- Fixed to the flat end of a scanner handle's stainless leg, it stops and locks the handle at two angles: upright, and leaning back 27.5 degrees.
- Datum: the pivot, an 8 mm pin. The leg is 2.4 mm thick and swings in a 12 mm fork, between 24 mm friction washers. 3.5 mm of thickness are free for this part. The fork's floor lies 32 mm below the pivot and its rear wall 40.5 mm behind it; its front lip, 17.5 mm ahead, reaches up to 22 mm below the pivot.
- Fixed in the fork: a 6 mm hardened stop pin, 28 mm from the pivot, 15 degrees behind straight down; and a sprung 5.97 mm lock pin, 32 mm level behind the pivot.
- The lock pin must drop in and come out without load.
- Halfway between the two angles, the handle must lift straight out of the fork once its pins are removed.
- Load: 1,290 N on the stop pin, from a person leaning on the grip.
- 80 a year, in wet tanks.

Stopping and locking are kept apart. A notch ends on the fixed pin and carries the load; two holes only receive the sprung pin. They are 6.4 mm, with 0.2 mm of play all round, so the lock pin never feels the handle's weight.

The holes lie 32 mm from the pivot and 27.5 degrees apart, one for each position. The notch has a rounded seat of 3.1 mm radius at each end, which cups the 6 mm pin. Its mouth is open at the lower edge and wider than the pin, so halfway between the seats the handle lifts off.

At 3 mm thick, the tongue fits the free space, and 1,290 N on 6 x 3 mm is 72 MPa of bearing pressure. 304 welds to the stainless leg and doesn't rust.

The outline is cut by laser. The notch is milled with the part located on its two drilled holes, because their relation decides whether the lock finds its place. The 8 mm pivot is reamed through tongue and leg after welding.

The part in CadQuery (millimetres):

```python
"""Lock tongue."""

import math
import cadquery as cq

LEAN = 27.5
REST_R = 28
REST_ANGLE = 15
REST_D = 6
NOTCH_R, NOTCH_FLANK, NOTCH_END = 3.1, 25, 36  # round seats cup the pin; halfway between its stops the handle lifts off it
CATCH_R = 32
TONGUE_T, TONGUE_HOLE = 3, 6.4  # 0.2 of play all round: the stop carries the handle, and the sprung pin drops in unloaded
TONGUE_HOLES = [(CATCH_R * math.cos(math.radians(a)), CATCH_R * math.sin(math.radians(a))) for a in (0, LEAN)]
TONGUE_CORNERS = [(-13, 13, 3), (-13, -13, 6), (0, -31, 2), (5, -30.5), (10, -26), (20, -24), (31, -18.5, 5), (38.5, 0, 12), (32.5, 22, 6)]
PIN_BORE = 8


def tongue_blank():
    """A plate through corners (x, y) or (x, y, radius)."""
    plate = cq.Workplane("XY").polyline([c[:2] for c in TONGUE_CORNERS]).close().extrude(TONGUE_T)
    for x, y, radius in (c for c in TONGUE_CORNERS if len(c) == 3):
        plate = plate.edges("|Z").edges(cq.selectors.NearestToPointSelector((x, y, TONGUE_T / 2))).fillet(radius)
    return plate


def tongue_notch():
    """The stop pin lies in one seat when the handle is upright, and in the other when it leans."""
    half = math.radians(LEAN / 2) - (NOTCH_R - REST_D / 2) / REST_R
    top, corner = NOTCH_R - REST_R * math.cos(half), REST_R * math.sin(half) + NOTCH_R / math.tan(math.radians(90 - NOTCH_FLANK) / 2)
    mouth = corner - (top + NOTCH_END) * math.tan(math.radians(NOTCH_FLANK))
    return (
        cq.Workplane("XY")
        .polyline([(-mouth, -NOTCH_END), (mouth, -NOTCH_END), (corner, top), (-corner, top)])
        .close()
        .extrude(TONGUE_T)
        .edges("|Z")
        .fillet(NOTCH_R)
        .rotate((0, 0, 0), (0, 0, 1), REST_ANGLE + LEAN / 2)
    )


result = (
    tongue_blank()
    .cut(tongue_notch())
    .cut(cq.Workplane("XY").circle(PIN_BORE / 2).extrude(TONGUE_T))
    .cut(cq.Workplane("XY").pushPoints(TONGUE_HOLES).circle(TONGUE_HOLE / 2).extrude(TONGUE_T))
)
```
